Two jobs meet in this part of a mixing valve: it closes the hub of the control piston, and it shuts off the blend if the wax element fails. The datum is the hub's front face, tapped M12 × 1 for 8 mm. Inside, a 5 mm rod slides through the part; the rod's 10.6 mm collar must stop 5.5 mm behind the datum under 82 N, and the rod can retreat 5 mm and must find its way back. In front, a plate with a 13 mm hole stands 7.5 mm from the datum. After 4.5 mm of piston travel the part must close that hole with 23 N. Until then 11.4 L/min flows past it inside an 18.8 mm bore. At assembly a 3 mm pin has to be led blindly to the rod. Water reaches 82 °C. The yearly need is 4,000.

The head must be both wrench hexagon and valve face, so I turn the part from 15 mm hexagon bar in brass C360. The corners measure 17.3 mm and clear the 18.8 mm bore, and about 83 mm² stays open round the flats. At the flats the head overlaps the 13 mm hole by 1 mm all round.

The head is 3 mm high, which leaves exactly the 4.5 mm of travel. The M12 shank reaches 5.5 mm in, to where the collar must stop, and a 1.85 mm wide relief lets the head seat squarely on the hub.

The bore is 5.2 mm for the 5 mm rod. A 0.6 mm countersink at the inner end leads the rod back. At the front the bore opens into a funnel 11.2 mm wide to guide the pin; that is still inside the 13 mm hole, so the sealing face stays whole.

The part in CadQuery (millimetres):

```python
"""Overheat screw. Z points forward; the datum, the hub's front face, is at Z = 26.5 (HUB_END)."""

import math

import cadquery as cq

HUB_END = 26.5
HUB_THREAD = 12
OVERHEAT_AF = 15
OVERHEAT_HEAD = 3
OVERHEAT_BORE = 5.2
ROD_LEAD = 0.6  # leads the push rod back into the overheat screw after full overtravel
COLLAR = (19.5, 21)
RELIEF = 1.5
RELIEF_W = 1.85

screw = (
    cq.Workplane("XY", origin=(0, 0, COLLAR[1]))
    .circle(HUB_THREAD / 2)
    .extrude(HUB_END - RELIEF_W - COLLAR[1])
    .edges("<Z")
    .chamfer(0.7)
    .faces(">Z")
    .workplane()
    .circle((HUB_THREAD - RELIEF) / 2)
    .extrude(RELIEF_W)
    .faces(">Z")
    .workplane()
    .polygon(6, OVERHEAT_AF / math.cos(math.radians(30)))
    .extrude(OVERHEAT_HEAD)
)

screw = screw.faces(">Z").workplane().hole(OVERHEAT_BORE)
screw = screw.faces("<Z").edges(cq.selectors.RadiusNthSelector(0)).chamfer(ROD_LEAD)
screw = screw.faces(">Z").edges("%CIRCLE").chamfer(OVERHEAT_HEAD)  # a funnel for the thermostat's pin

result = screw
```
